For a short flush, a rod 46.5 mm to the left of the valve's axis lifts this slider, which pushes up a collar resting on its top. From the shoulder it stands on, the collar's underside is at 39 mm; the collar's hub, 39.8 mm across at its foot and 40.4 mm at the top, hangs inside and must not turn in it; a keyway at the hub's back narrows upward from 3.2 to 2.5 mm and ends at 37 mm. Two fixed ledges, 23.4 mm from the axis to front and back with undersides at 18.5 mm, should stop the lift at 16 mm. On the left a latch nose swings in and must hold the slider 15 mm up, touching it 27.4 mm from the axis at a height of 16.8 mm; its push is backed on the right by two ribs that begin 23.4 mm out and stand 3.2 mm apart. The rod's foot is a neck of 5.4 × 3.9 mm, 6.1 mm high, centred at 39 mm between 8.2 mm rounds. The pull may reach 30 N, under water. Required: 200,000 a year.

It slides on the hub, against the ribs and on the nose, so I choose acetal, moulded in a split cavity with a core from above and a plate under the foot.

The barrel is 46 mm outside, 0.4 mm short of the backing ribs, so the nose can push it only a little way aside. A key 2.4 mm thick runs between those ribs. A rib in the bore fits a keyway in the collar's hub.

Two lugs 2.5 mm high meet the ledges after 16 mm; at 15 N each they see 2 MPa in shear. The tooth's end is rounded to 3 mm radius, so that the nose slides out easily. The nose meets this round 1.1 mm above the tooth's underside, which therefore starts 0.7 mm up.

The arm is a plate of 3 × 18 mm on a rimmed web. Where the web ends, 30 N gives 240 / 27 = 9 MPa.

The part in CadQuery (millimetres):

```python
"""Sleeve."""

from math import cos, radians, tan
import cadquery as cq

WALL, THIN_WALL, RIB_T = 2, 1.5, 2.4
CORE_DRAFT = 0.5  # degrees
FIT = 0.1
PLAY = 0.25
DETENT = 0.3
SHOULDER_Z = 143.5
COLLAR_Z = 182.5
SOCKET_Z = 147
TOOTH_Z = 144.2
SHORT_LIFT = 16
STOP_W = 3
STOP_H = 2.5
STOP_R = 25.8
COLLAR_HUB_R = 19.9
SLIDE = 0.3
TOOTH_W = 3
SLEEVE_R, SLEEVE_H, KEY_X, WEB_X, WEB_H, PLATE_T = 23, COLLAR_Z - SHOULDER_Z, 30.5, -38.5, 13.5, 3
ROD_X = 46.5
ROD_W = 5.4
CLIP_L = 11
CLIP_H = 6
TOOTH_X = -28
TOOTH_R = 3
ROD_T = 3.9
CLIP_W = 8
SLEEVE_ARM_W = 18
RIM_W = 6


def lean(height, angle=CORE_DRAFT):
    """How far a drafted wall leans over this height."""
    return height * tan(radians(angle))


def clip(body, x, z):
    """Two barbed jaws with rounded roots, which take a rod's foot from the -x side."""
    seat, side, mouth, end = ROD_W / 2 + FIT, ROD_T / 2 + FIT, ROD_T / 2 - DETENT, CLIP_L / 2 + 1
    jaws = cq.Workplane("XY", origin=(x, 0, z)).slot2D(CLIP_L, CLIP_W).extrude(CLIP_H, taper=CORE_DRAFT)

    # The gap is drafted from the top of the jaws down, and runs out below the plate
    top = cq.Plane(origin=(x, 0, z + CLIP_H), xDir=(-1, 0, 0), normal=(0, 0, -1))
    depth = CLIP_H + 1
    apex = seat + 1 - mouth * (end - seat - 1) / (side + 1 - mouth)
    pocket = cq.Workplane(top).rect(2 * seat, 2 * side).extrude(depth, taper=CORE_DRAFT)
    throat = cq.Workplane(top).center(end / 2, 0).rect(end, 2 * mouth).extrude(depth, taper=CORE_DRAFT)
    flare = (
        cq.Workplane(top)
        .polyline([(apex, 0), (end, -side - 1), (end, side + 1)])
        .close()
        .extrude(depth, taper=CORE_DRAFT)
    )
    # Round root, squared off where it runs into the side of the pocket
    r = 2 * DETENT
    diagonal = r * cos(radians(45))
    relief = (
        cq.Workplane(top)
        .moveTo(-seat, side)
        .threePointArc((-seat - diagonal, side - r - diagonal), (-seat + r, side - r))
        .lineTo(-seat + r, side)
        .close()
        .extrude(depth, taper=CORE_DRAFT)
    )
    gap = pocket.union(throat).union(flare).union(relief).union(relief.mirror("XZ"))
    return body.union(jaws).cut(gap)


def taper(z):
    """The bore widens upward as the collar's hub does: by so much at this height, counted from the valve's foot, not the shoulder."""
    return lean(z - SOCKET_Z)


bore, plate, half, root = COLLAR_HUB_R + SLIDE, SLEEVE_H - PLATE_T, SLEEVE_ARM_W / 2, CLIP_L / 2 - ROD_X

# Short flush arm: a thick, wide plate on a rimmed web, and the clip
plan = (
    cq.Workplane("XY")
    .polyline([(root - 3.2, 0), (root - 2.7, -half), (0, -half), (0, half), (root - 2.7, half)])
    .close()
    .extrude(SLEEVE_H)
    .edges("|Z")
    .filter(lambda edge: edge.Center().x < root and abs(edge.Center().y) > 1)
    .fillet(4)
)
arm = (
    cq.Workplane("YZ")
    .polyline([
        (0, plate),
        (half, plate + lean(half)),
        (half, SLEEVE_H),
        (-half, SLEEVE_H),
        (-half, plate + lean(half)),
    ])
    .close()
    .extrude(-ROD_X)
    .intersect(plan)
)
arm = clip(arm, -ROD_X, plate)

web = (
    cq.Workplane("XZ")
    .moveTo(WEB_X, SLEEVE_H - WEB_H)
    .rect(-WEB_X, WEB_H - PLAY, centered=False)
    .extrude(RIM_W / 2, both=True)
    .edges("|Y and <Z")
    .fillet(WALL)
)
recess = (
    cq.Workplane("XZ")
    .moveTo(WEB_X + THIN_WALL, SLEEVE_H - WEB_H + THIN_WALL)
    .rect(-WEB_X - 2 * THIN_WALL, WEB_H - PLAY - 2 * THIN_WALL, centered=False)
    .extrude(RIM_W / 2, both=True)
    .edges("|Y and <Z")
    .fillet(WALL - THIN_WALL)
)
for side in (-1, 1):
    web = web.cut(recess.translate((0, side * (WALL + RIM_W) / 2, 0)))
arm = (
    arm.union(web)
    .edges(cq.selectors.BoxSelector(
        (WEB_X - 0.1, -RIM_W / 2, plate - 0.1), (WEB_X + 0.1, RIM_W / 2, plate + 0.1)
    ))
    .fillet(THIN_WALL)
)

# Barrel, which rests on the shoulder (z = 0), and the key that runs between the backing ribs
key = cq.Workplane("XY", origin=(KEY_X / 2, 0, STOP_H)).box(
    KEY_X, RIB_T, SLEEVE_H - STOP_H - 1, centered=(True, True, False)
)
barrel = (
    cq.Workplane("XY")
    .circle(SLEEVE_R)
    .extrude(SLEEVE_H)
    .union(key)
    .edges("|Z")
    .filter(lambda edge: bore < edge.Center().x < SLEEVE_R and abs(edge.Center().y) > 1)
    .fillet(0.8)
)

# The short flush tooth is the rounded lower end of this rib; two lugs end the short lift
tooth = TOOTH_Z - SHOULDER_Z
rib = (
    cq.Workplane("XZ")
    .moveTo(TOOTH_X, tooth)
    .rect(-TOOTH_X, SHORT_LIFT + 1, centered=False)
    .extrude(TOOTH_W / 2, both=True)
    .edges("|Y and <X and <Z")
    .fillet(TOOTH_R)
)
lugs = cq.Workplane("XY").box(STOP_W, 2 * STOP_R, STOP_H, centered=(True, True, False))

# Bore with a lead-in, and a rib for the collar's keyway
hollow = (
    cq.Workplane("XZ")
    .polyline([
        (0, 0),
        (bore, 0),
        (bore + taper(COLLAR_Z), SLEEVE_H - 0.8),
        (bore + 1, SLEEVE_H),
        (0, SLEEVE_H),
    ])
    .close()
    .revolve(360, (0, 0, 0), (0, 1, 0))
)
keyway_rib = (
    cq.Workplane("XY", origin=(0, bore, 0))
    .rect(WALL + lean(2 * SLEEVE_H), 2 * WALL)
    .extrude(SLEEVE_H - WALL - PLAY, taper=CORE_DRAFT)
)

result = barrel.union(arm).union(rib).union(lugs).cut(hollow).union(keyway_rib)
```
